This piece is the front and the throat-side wall of a bandsaw's tapered column. A matching back half of the same sheet closes it to a box.

Datum: x = 0 at the wheels' axes, y = 0 at the column's front face, z = 0 at the floor.

- Column outline: throat wall at x -240, back at y 115. The outer edge runs from x -408 at z 75 to x -327 at z 1,897.
- The band's pull bends the box with 1,630 N·m at z 1,340, where it is 112 mm wide.
- A control panel, 86 x 130 mm, sits on the front, centred at x -301, z 1,088. Four M3 screws hold it at ±34 and ±56 mm from its centre. Its switches reach through, within ±30 mm across and ±41 mm up and down.
- Three cables go through the throat wall in grommets for 16 mm holes, at (y, z) = (85, 130), (85, 1,375) and (56, 1,880).
- 400 a year, indoors.

Two walls at a right angle suggest one folded sheet: S235, laser cut flat, bent once and welded to the back half. The fold puts no weld on the visible throat corner.

At 3 mm, the closed box has a section modulus of about 47 cm³ where it is 112 mm wide, so 1,630 N·m gives 35 MPa. That leaves plenty in hand, and keeps the head stiff.

The taper is cut into the blank's outer edge, so the bend itself stays straight and upright.

The panel's opening is 68 x 98 mm with 4 mm corners. It clears the switches by 4 mm at the sides and 8 mm above and below, and leaves 7 mm of sheet between its edge and the screws' centres. The M3 threads are cut straight into the 3 mm sheet, six turns each, after welding. The three 16 mm cable holes are cut with the blank, well away from the bend.

The model, in FreeCAD:

```python
"""Column front."""

import math

import FreeCAD as App
import Part
from FreeCAD import Vector

SHEET = 3
HEIGHT = 1900
DEPTH = 115
BASE_TOP = 75
COLUMN_X = -240
COLUMN_FOOT = -408
COLUMN_TOP = -327
CEILING = HEIGHT - SHEET
RIB_Y = 72
PANEL_AT = (-301, 1088)
PANEL_SCREWS = [(x, z) for x in (-34, 34) for z in (-56, 56)]
CABLE_SPOTS = [(85, 130), (85, 1375), (RIB_Y - 16, 1880)]

COLUMN = [(COLUMN_FOOT, BASE_TOP), (COLUMN_X, BASE_TOP), (COLUMN_X, CEILING), (COLUMN_TOP, CEILING)]

# Sheet with a square bend of inside radius SHEET
bend = Vector(COLUMN_X - 2 * SHEET, 2 * SHEET, BASE_TOP)
diagonal = Vector(math.sqrt(0.5), -math.sqrt(0.5), 0)
p1 = Vector(COLUMN_FOOT, 0, BASE_TOP)
p2 = Vector(COLUMN_X - 2 * SHEET, 0, BASE_TOP)
p3 = Vector(COLUMN_X, 2 * SHEET, BASE_TOP)
p4 = Vector(COLUMN_X, DEPTH, BASE_TOP)
p5 = Vector(COLUMN_X - SHEET, DEPTH, BASE_TOP)
p6 = Vector(COLUMN_X - SHEET, 2 * SHEET, BASE_TOP)
p7 = Vector(COLUMN_X - 2 * SHEET, SHEET, BASE_TOP)
p8 = Vector(COLUMN_FOOT, SHEET, BASE_TOP)
profile = [
    Part.LineSegment(p1, p2),
    Part.Arc(p2, bend + diagonal * (2 * SHEET), p3),
    Part.LineSegment(p3, p4),
    Part.LineSegment(p4, p5),
    Part.LineSegment(p5, p6),
    Part.Arc(p6, bend + diagonal * SHEET, p7),
    Part.LineSegment(p7, p8),
    Part.LineSegment(p8, p1),
]
folded = Part.Face(Part.Wire([c.toShape() for c in profile])).extrude(Vector(0, 0, CEILING - BASE_TOP))
outline = Part.Face(
    Part.makePolygon([Vector(x, 0, z) for x, z in COLUMN + COLUMN[:1]])
).extrude(Vector(0, DEPTH, 0))

window = Part.makeBox(68, SHEET, 98, Vector(PANEL_AT[0] - 68 / 2, 0, PANEL_AT[1] - 98 / 2))
corners = [e for e in window.Edges if abs(e.tangentAt(e.FirstParameter).y) > 0.9]
window = window.makeFillet(4, corners)
screws = [
    Part.makeCylinder(3 / 2, SHEET, Vector(PANEL_AT[0] + x, 0, PANEL_AT[1] + z), Vector(0, 1, 0))
    for x, z in PANEL_SCREWS
]
cables = [
    Part.makeCylinder(16 / 2, SHEET, Vector(COLUMN_X, y, z), Vector(-1, 0, 0))
    for y, z in CABLE_SPOTS
]

result = folded.common(outline).cut([window] + screws + cables)
Part.show(result)
```
